Between a valve's top and its electric actuator there must be a distance piece, because the drive adapter stands too high for the actuator's socket. Heights are from the valve's top face.

- Valve: ISO 5211 F10 top, rim 125 mm, recess 70 × 3, four 12 mm holes on a 102 mm circle.
- Actuator: F10 base with a recess 70 × 4 and four M10 threads on 102 mm. The bolts come up from below through everything. Neither side has a spigot, yet the two must be in line.
- Adapter: turns, 36 mm round up to +20, then 27 mm square up to +44. The socket's mouth lies 3 mm inside the actuator's base; it is 24 mm deep, with 6 mm free beyond.
- Torque: 100 Nm.
- Damp pits, −28 to 60 °C. The whole valve may weigh 30 kg at most.
- 2,000 a year.

The height follows from the adapter. Its round part ends at +20 and cannot enter the socket, whose mouth lies 3 mm inside the actuator. A thickness of 18 mm puts the mouth at +21, which leaves 1 mm of clearance and 23 mm of square engaged.

Both neighbours have recesses, so the spacer carries a lip on each face, 69.9 mm in diameter and 2.5 high. The lips centre actuator on valve and stay clear of the recess floors, so the broad faces carry the clamping force.

The load is light: if the bolts alone held the torque, each would take 100/(4 × 0.051) = 490 N. Aluminium is enough and weighs 171 cm³ × 2.7 = 0.46 kg, against 1.2 kg in iron.

It is turned from thick tube, with four 12 mm holes drilled. The 58 mm bore leaves 11 mm all round the adapter. Powder coating protects the outside; the lips stay bare to keep their fit.

The model, in OpenSCAD:

```openscad
// Spacer.

$fn = 192;

VALVE_TOP = 320;
MOUNT = 338;
F10_D = 125;
F10_HOLE_CIRCLE = 102;
F10_HOLE_COUNT = 4;
F10_HOLE_D = 12;
F10_REGISTER = 70;
SPACER_T = MOUNT - VALVE_TOP;
SPACER_BORE = 58;
REGISTER_D = F10_REGISTER - 0.1;
REGISTER_H = 2.5;
CHAMFER = 0.5;
eps = 0.01;

module bolt_circle(d, count, start = 0) {
    for (k = [0 : count - 1])
        rotate([0, 0, start + 360 * k / count])
            translate([d / 2, 0, 0])
                children();
}

// A round solid from its outside and its bore, from the bottom up.
module turned() {
    rotate_extrude()
        polygon([
            [SPACER_BORE / 2, -REGISTER_H],
            [REGISTER_D / 2 - CHAMFER, -REGISTER_H],
            [REGISTER_D / 2, -REGISTER_H + CHAMFER],
            [REGISTER_D / 2, 0],
            [F10_D / 2 - CHAMFER, 0],
            [F10_D / 2, CHAMFER],
            [F10_D / 2, SPACER_T - CHAMFER],
            [F10_D / 2 - CHAMFER, SPACER_T],
            [REGISTER_D / 2, SPACER_T],
            [REGISTER_D / 2, SPACER_T + REGISTER_H - CHAMFER],
            [REGISTER_D / 2 - CHAMFER, SPACER_T + REGISTER_H],
            [SPACER_BORE / 2, SPACER_T + REGISTER_H]
        ]);
}

difference() {
    turned();
    bolt_circle(F10_HOLE_CIRCLE, F10_HOLE_COUNT, 45)
        translate([0, 0, -eps])
            cylinder(d = F10_HOLE_D, h = SPACER_T + 2 * eps);
}
```
